This arm carries the right front rotor of a folding camera quadcopter and swings 118.5° by hand; 60,000 are needed a year, for outdoor use. From the hinge axis at the knuckle's underside (x outward, y toward the nose, z up), it turns on a 2 mm pin under a washer at z = 9.8, and takes from below a spring (6.2 outside, 4.5 inside) and a cam, 8.4 across with flats 6.4 apart, in 6.6 mm of depth; the body stops it at y = 9.55 open and -1.55 folded. At (83, 4) sits a motor with an 18.8 mm bell, its base at z = 3.2 on three M1.6 screws on an 11 mm circle, lifting 1.6 N; a hollow leg, 7.8 x 11 outside and holding an antenna, meets x = 92 to 99.8 about y = 3.4, a lid with screws at x = 17 and 63 covers the leads, and a light 13.6 long and 4 high fills the lower leading edge at x = 46, before its 19 x 6 x 1 board, which stands on edge at y = 3.3 to 4.3.

Thrust puts 1.6 x 83 = 133 N mm on the hinge, while leads, spring and motor all need room inside. An open ABS channel, injection moulded, does both: its recesses open straight up or down, mostly with 1° of draft, and 3° at the light's notch.

The knuckle is 11 mm across. Its lower pocket has flats that key the cam, round a sleeve that lengthens the pin's bearing to the full 9.8 mm with 0.06 mm of play. Above a 1 mm floor, a trough leads the wires past the pin, and three 1.3 mm webs tie hub to rim where the trough has cut the section.

Side walls at least 1.33 mm thick at the floor, thinning with the draft to 0.98 mm at the rim, form the beam and meet the body's stops. The motor sits in a cup about 0.35 mm clear of the bell, with screws sunk from below and cooling holes between them. Beyond it a hollow 4 mm tenon locates the leg and lets an antenna lead pass down.

The model, in CadQuery:

```python
"""Front arm right: drawn as the left arm, whose y runs toward the tail, and mirrored at the end."""

import math
import cadquery as cq

SIDES = (1, -1)
WALL = 1.1
DRAFT, SHUT_OFF = 1.0, 3.0  # of the walls, and of a window's edges where the mould's halves shut on each other
COVE = 0.6
CLOSE_PLAY = 0.06
BODY_WELL = 3.7
SMALL_PILOT = 1.1
SMALL_CLEAR = 1.6
SMALL_WELL = 3.0
SMALL_BOSS = 3.1
KNUCKLE_R, KNUCKLE_H = 5.5, 9.8
PIN_D = 2
CAM_R = 4.2
CAM_FLAT = 3.2
POCKET_H, TROUGH_Z, HUB_D, SLEEVE_D = 6.6, 7.6, 4.2, 4
FRONT_WEBS, FRONT_WEB_T = (0, 55, 110), 1.3  # angles and thickness of the webs that tie a front knuckle's hub to its rim
FRONT_LENGTH = 83
FRONT_Y, FRONT_WIDTH, FRONT_HEIGHT = -4, 11, 12.3
FRONT_STEP, FRONT_SKEW, FRONT_RAMP = 24, 23, 2.6  # the cover's step down to the neck: place, slant, length
FRONT_SCREWS = (17, 63)
ARM_WALL, ARM_EDGE = 1.35, 0.6
CUP_R, CUP_H, CUP_BORE, CUP_BLEND, SEAT_Z = 11.1, 11.8, 19.6, 2, 3.2
LEAD_D, LEAD_WAY, LEAD_Z, CLAMP_X = 0.9, 4.2, SEAT_Z + 1.5, 31  # the leads run between a rib of the arm and one of its cover
STUB_FROM, STUB_TO, STUB_WIDTH, STUB_Y, STUB_TOP, STUB_FALL = 9, 16.8, 11, 0.6, 10.3, 14
LEG_LEAN = 3.5
TENON_H = 4
LIGHT_X, LIGHT_LENGTH, LIGHT_H, LIGHT_UNDER = 46, 13.6, 4, 3
LED_BOARD = (19, 6, 1)
COAX_WAY = 2.2
MOTOR_PCD = 11
MOTOR_SCREW_ANGLES = (0, 120, 240)


def tan(degrees):
    return math.tan(math.radians(degrees))


def polar(r, angle):
    return r * math.cos(math.radians(angle)), r * math.sin(math.radians(angle))


def rectangle(x0, x1, y0, y1, r=0):
    return [(x0, y0, r), (x1, y0, r), (x1, y1, r), (x0, y1, r)]


def inside(plan, inset, least=0.3):
    """The plan moved inward."""
    moved = []
    for before, corner, after in zip([plan[-1], *plan], plan, [*plan[1:], plan[0]]):
        at = cq.Vector(*corner[:2])
        a, b = (at - cq.Vector(*before[:2])).normalized(), (cq.Vector(*after[:2]) - at).normalized()
        at = at + cq.Vector(-a.y - b.y, a.x + b.x) * (inset / (1 + a.dot(b)))
        r = corner[2] if len(corner) > 2 else 0
        moved.append((at.x, at.y, r and max(r - math.copysign(inset, a.cross(b).z), least)))
    return moved


def outline(plan, z=0.0):
    """The wire round a plan, its corners rounded."""
    edges, ends = [], []
    for before, corner, after in zip([plan[-1], *plan], plan, [*plan[1:], plan[0]]):
        at, r = cq.Vector(*corner[:2], z), corner[2]
        a, b = (cq.Vector(*before[:2], z) - at).normalized(), (cq.Vector(*after[:2], z) - at).normalized()
        half = a.getAngle(b) / 2
        if r:
            ends.append((at + a * (r / math.tan(half)), at + (a + b).normalized() * (r / math.sin(half) - r), at + b * (r / math.tan(half)), r))
        else:
            ends.append((at, at, at, 0))
    for (start, middle, end, r), following in zip(ends, [*ends[1:], ends[0]]):
        if r:
            edges.append(cq.Edge.makeThreePointArc(start, middle, end))
        edges.append(cq.Edge.makeLine(end, following[0]))
    return cq.Wire.assembleEdges(edges)


def loft(wires):
    return cq.Workplane(obj=cq.Solid.makeLoft(wires, True))


def block(plan, root, tip, inset=0.0, draft=DRAFT):
    """A plan raised from the height root to the height tip, narrowing toward the tip by its draft."""
    plan = inside(plan, inset)
    return loft([outline(plan, root), outline(inside(plan, abs(tip - root) * tan(draft), 0), tip)])


def post(x, y, root, tip, d, draft=DRAFT):
    """A round boss or cored hole, d across at its tip."""
    h, at, toward = abs(tip - root), cq.Vector(x, y, root), cq.Vector(0, 0, math.copysign(1, tip - root))
    if draft:
        return cq.Workplane(obj=cq.Solid.makeCone(d / 2 + h * tan(draft), d / 2, h, at, toward))
    return cq.Workplane(obj=cq.Solid.makeCylinder(d / 2, h, at, toward))


def hole(x, y, mouth, bottom, d):
    return post(x, y, mouth, bottom, d, 0)


def rib(a, b, root, tip, t=1.0):
    """A wall from a to b in plan, t thick at its tip."""
    a, b = cq.Vector(*a), cq.Vector(*b)
    across = cq.Vector(0, 0, 1).cross(b - a).normalized() * (t / 2)
    return block([(p.x, p.y) for p in (a - across, b - across, b + across, a + across)], root, tip, -abs(tip - root) * tan(0.6), 0.6)


def cam_plan(room, z):
    """A disc with two flats, which key it to its knuckle."""
    r, x = CAM_R + room, CAM_FLAT + room
    y = math.sqrt(r**2 - x**2)
    return (
        cq.Workplane("XY", origin=(0, 0, z))
        .moveTo(x, -y)
        .lineTo(x, y)
        .threePointArc((0, r), (-x, y))
        .lineTo(-x, -y)
        .threePointArc((0, -r), (x, -y))
        .close()
        .val()
    )


def hollow_knuckle(arm, mouth):
    """The pocket for cam and spring from below, round the pin's sleeve, and from above the trough that takes the leads past the pin; its rim is open between the angles of mouth."""
    pocket = loft([cam_plan(room, z) for room, z in ((0.3, 0), (0.07, 0.3), (0.01, POCKET_H))])
    opening = (
        cq.Workplane("XY", origin=(0, 0, TROUGH_Z))
        .polyline([(0, 0), *[polar(KNUCKLE_R + 2, a) for a in (mouth[0], sum(mouth) / 2, mouth[1])]])
        .close()
        .extrude(KNUCKLE_H)
    )
    hub = cq.Workplane("XY", origin=(0, 0, TROUGH_Z)).circle(HUB_D / 2).extrude(KNUCKLE_H)
    trough = cq.Workplane("XY", origin=(0, 0, TROUGH_Z)).circle(KNUCKLE_R - 1).extrude(KNUCKLE_H).union(opening).cut(hub)
    return (
        arm.cut(pocket)
        .union(post(0, 0, POCKET_H + 0.2, 0, SLEEVE_D, 0.6))
        .cut(trough)
        .cut(hole(0, 0, 0, KNUCKLE_H, PIN_D + CLOSE_PLAY))
        .cut(post(0, 0, 0, 0.4, PIN_D, 35))
    )


def hollow_cup(arm, x, y):
    """The motor's cup, with three seats whose screws are sunk from below, and cooling holes between them."""
    arm = arm.cut(post(x, y, CUP_H + 2, WALL, CUP_BORE - 0.3).edges("<Z").fillet(COVE))
    for angle in MOTOR_SCREW_ANGLES:
        dx, dy = polar(MOTOR_PCD / 2, angle)
        seat = (x + dx, y + dy)
        dx, dy = polar(6, angle + 60)
        vent = (x + dx, y + dy)
        arm = (
            arm.union(post(*seat, 0.5, SEAT_Z, BODY_WELL + 1.9))
            .cut(post(*seat, 0, SEAT_Z - 1.4, BODY_WELL))
            .cut(hole(*seat, 0, SEAT_Z, 1.8))
            .cut(hole(*vent, 0, WALL + 0.1, 3))
        )
    return arm


def front_plan():
    front, back = FRONT_Y - FRONT_WIDTH / 2, FRONT_Y + FRONT_WIDTH / 2
    return [(-1.5, -4), (5, front, 3), (FRONT_LENGTH, front), (FRONT_LENGTH, back), (-1.5, back)]


def stub_plan():
    y = FRONT_Y + STUB_Y
    return rectangle(FRONT_LENGTH + STUB_FROM, FRONT_LENGTH + STUB_TO, y - STUB_WIDTH / 2, y + STUB_WIDTH / 2, 1)


def under_front_cover(drop, reach=9.5):
    """All that lies drop or more under the top of a front arm's cover, which steps down on the slant to pass under the body's edge."""
    def section(y):
        step = FRONT_STEP + (y - FRONT_Y) * tan(FRONT_SKEW) + drop * 0.4
        end = FRONT_LENGTH - CUP_R - 2.5
        top = [(end + 20, FRONT_HEIGHT - 1.7), (end + 6, FRONT_HEIGHT - 1.7), (end, FRONT_HEIGHT), (step, FRONT_HEIGHT), (step - FRONT_RAMP, KNUCKLE_H), (-8, KNUCKLE_H)]
        points = [(-8, -12), (end + 20, -12), *[(x, z - drop) for x, z in top]]
        return cq.Wire.makePolygon([cq.Vector(x, y, z) for x, z in points], close=True)
    return loft([section(FRONT_Y - reach), section(FRONT_Y + reach)])


def light_notch():
    front = FRONT_Y - FRONT_WIDTH / 2
    return rectangle(LIGHT_X - LIGHT_LENGTH / 2, LIGHT_X + LIGHT_LENGTH / 2, front - 1, front + LIGHT_UNDER)


def coax_way():
    """From the motor's cup into the leg's tenon."""
    return rectangle(FRONT_LENGTH + 8.3, FRONT_LENGTH + 12, FRONT_Y + 1.5, FRONT_Y + 1.5 + COAX_WAY)


def tenon_plans():
    """The leg's tenon at its root and at its tip."""
    (x0, y0, r), _, (x1, y1, _), _ = inside(stub_plan(), WALL + 0.04)
    return rectangle(x0, x1, y0, y1, r), rectangle(x0 + 0.08, x1 - 0.14, y0 + 0.12 + TENON_H * tan(LEG_LEAN), y1 - 0.06, r)


TENON_WALL, TENON_DRAFT = 0.95, 0.6
LED_Y = FRONT_Y - 0.3  # front face of the light's board


def make_front_arm_left():
    front, back = FRONT_Y - FRONT_WIDTH / 2, FRONT_Y + FRONT_WIDTH / 2

    high, low = STUB_TOP + STUB_FROM * tan(STUB_FALL), STUB_TOP + (STUB_FROM - 20) * tan(STUB_FALL)
    over_stub = (
        cq.Workplane("XZ")
        .polyline([(FRONT_LENGTH, high), (FRONT_LENGTH + 20, low), (FRONT_LENGTH + 20, high)])
        .close()
        .extrude(20, both=True)
    )
    stub = (
        block([(FRONT_LENGTH, stub_plan()[0][1]), *stub_plan()[1:3], (FRONT_LENGTH, stub_plan()[3][1])], 0, STUB_TOP + 1)
        .cut(over_stub)
        .edges()
        .filter(lambda e: e.BoundingBox().zmin > 5 and e.Center().x > FRONT_LENGTH + 6)
        .fillet(ARM_EDGE)
    )

    cup = post(FRONT_LENGTH, FRONT_Y, 0, CUP_H, 2 * (CUP_R - CUP_H * tan(DRAFT))).edges(">Z").chamfer(0.25)

    arm = (
        block(front_plan(), 0, FRONT_HEIGHT)
        .intersect(under_front_cover(WALL))
        .union(post(0, 0, 0, KNUCKLE_H, 2 * (KNUCKLE_R - KNUCKLE_H * tan(0.6)), 0.6))
        .union(cup)
    )
    # The upright edges between arm and cup
    arm = (
        arm.edges()
        .filter(lambda e: FRONT_LENGTH - CUP_R < e.Center().x < FRONT_LENGTH - 5 and e.BoundingBox().zlen > 4 and e.BoundingBox().xlen < 0.5)
        .fillet(CUP_BLEND)
    )
    arm = hollow_cup(arm.union(stub), FRONT_LENGTH, FRONT_Y)

    # Channel for the leads
    end = FRONT_LENGTH - CUP_R - 0.2
    channel = [(5.3, front + ARM_WALL + 0.3, 1), (end, front + ARM_WALL, 1), (end, back - ARM_WALL, 1), (5.3, back - ARM_WALL, 1)]
    arm = (
        arm.cut(block(channel, FRONT_HEIGHT, WALL, (WALL - FRONT_HEIGHT) * tan(DRAFT)).edges("<Z").fillet(COVE))
        .cut(block(rectangle(end - 1, end + 3, FRONT_Y - LEAD_WAY / 2, FRONT_Y + LEAD_WAY / 2), SEAT_Z, CUP_H + 1, draft=-DRAFT))
        .cut(block([(0, -4.4), (6.5, -7.2), (6.5, -0.8), (2.5, -1.4)], TROUGH_Z, KNUCKLE_H + 1, draft=0))
    )
    arm = hollow_knuckle(arm, (130, 255))
    for angle in FRONT_WEBS:
        arm = arm.union(rib(polar(HUB_D / 2 - 0.3, angle), polar(KNUCKLE_R - 0.7, angle), TROUGH_Z - 0.3, KNUCKLE_H, FRONT_WEB_T))
    arm = arm.cut(post(3.3, -5.3, 0, TROUGH_Z - WALL, 1.7))  # cores out the root

    # The cover's screws: one from above at the neck, one from below
    arm = (
        arm.union(post(FRONT_SCREWS[0], FRONT_Y, 0.5, KNUCKLE_H - 2.5, SMALL_BOSS))
        .cut(hole(FRONT_SCREWS[0], FRONT_Y, KNUCKLE_H, KNUCKLE_H - 6.5, SMALL_PILOT))
        .union(post(FRONT_SCREWS[1], FRONT_Y, 0.5, 2.6, SMALL_WELL + 2))
        .cut(post(FRONT_SCREWS[1], FRONT_Y, 0, 1.6, SMALL_WELL))
        .cut(hole(FRONT_SCREWS[1], FRONT_Y, 0, 3, SMALL_CLEAR))
        .union(rib((CLAMP_X, -3), (CLAMP_X, back - 0.6), 0.5, LEAD_Z - LEAD_D / 2, 1.2))
    )

    # Window of the light, and the slots of its board
    for side in SIDES:
        x = LIGHT_X + side * (LED_BOARD[0] / 2 - 0.4)
        arm = arm.union(block(rectangle(x - 1.5, x + 1.5, front + 1, LED_Y + LED_BOARD[2] + 1.1), 0.5, WALL + 3, draft=0.6))
    board = rectangle(LIGHT_X - LED_BOARD[0] / 2 - 0.1, LIGHT_X + LED_BOARD[0] / 2 + 0.1, LED_Y - 0.05, LED_Y + LED_BOARD[2] + 0.05)
    arm = arm.cut(block(board, WALL, WALL + 4, draft=0)).cut(block(light_notch(), 0, LIGHT_H, draft=SHUT_OFF))

    # Cored tenon of the leg
    root, tip = tenon_plans()
    return (
        arm.union(loft([outline(root), outline(tip, -TENON_H)]))
        .cut(block(tip, -TENON_H, STUB_TOP - 3, TENON_WALL, TENON_DRAFT))
        .cut(block(coax_way(), -TENON_H, WALL + COAX_WAY, draft=0.6))
    )


result = make_front_arm_left().mirror("XZ")
```
